Job: join the two side frames of a tracked carrier and take half of its deck. Measure from the machine's centreline.

The side beams are 70 mm square tubes centred 335 mm out on each side; the member is welded on top of them. Two threaded deck sleeves, 24.2 mm in diameter, pass upright through it at 140 mm each side and are welded in. Each brings down 1.7 kN.

When one track climbs a kerb the frame twists, and bends the member in an S with up to 1.8 kN m where it leaves each beam. This happens thousands of times in a life on hire.

The track's guide horns pass 85 mm above the beams' top face, over the member's ends. Rain and wash water get in everywhere. Quantity: 200 a year.

Twist and bending together call for a closed section, so this is S355 rectangular tube, 80 × 50 × 5, laid flat. At 50 mm high it passes 35 mm under the horns, and its 80 mm width gives a long weld on each beam.

Laid flat, its section modulus is about 17,300 mm³: 1.8 kN m makes 104 MPa in the tube. The weld toes see more, and they set the life.

The length is 740 mm, so each end reaches over both upright walls of its beam. A member that stopped at the inner wall would load that wall alone.

After sawing it is drilled in a jig: two 24.5 mm holes through both walls, 0.3 mm over the sleeves, and one 6 mm drain in the middle of the underside.

The model, in CadQuery:

```python
"""Cross member."""

import cadquery as cq

GAUGE = 670
BEAM = 70
CROSS_W = 80
CROSS_H = 50
CROSS_WALL = 5
CROSS_R = 8
CROSS_L = GAUGE + BEAM
DECK_X = 140
DECK_HOLE = 24.5
DRAIN_D = 6

bore = (
    cq.Workplane("XY")
    .box(CROSS_L, CROSS_W - 2 * CROSS_WALL, CROSS_H - 2 * CROSS_WALL)
    .edges("|X")
    .fillet(CROSS_R - CROSS_WALL)
)

tube = (
    cq.Workplane("XY")
    .box(CROSS_L, CROSS_W, CROSS_H)
    .edges("|X")
    .fillet(CROSS_R)
    .cut(bore)
    .faces(">Z")
    .workplane(origin=(0, 0, 0))
    .pushPoints([(-DECK_X, 0), (DECK_X, 0)])
    .hole(DECK_HOLE)
    .faces("<Z")
    .workplane(origin=(0, 0, 0))
    .hole(DRAIN_D, CROSS_H / 2)
)

result = tube
```
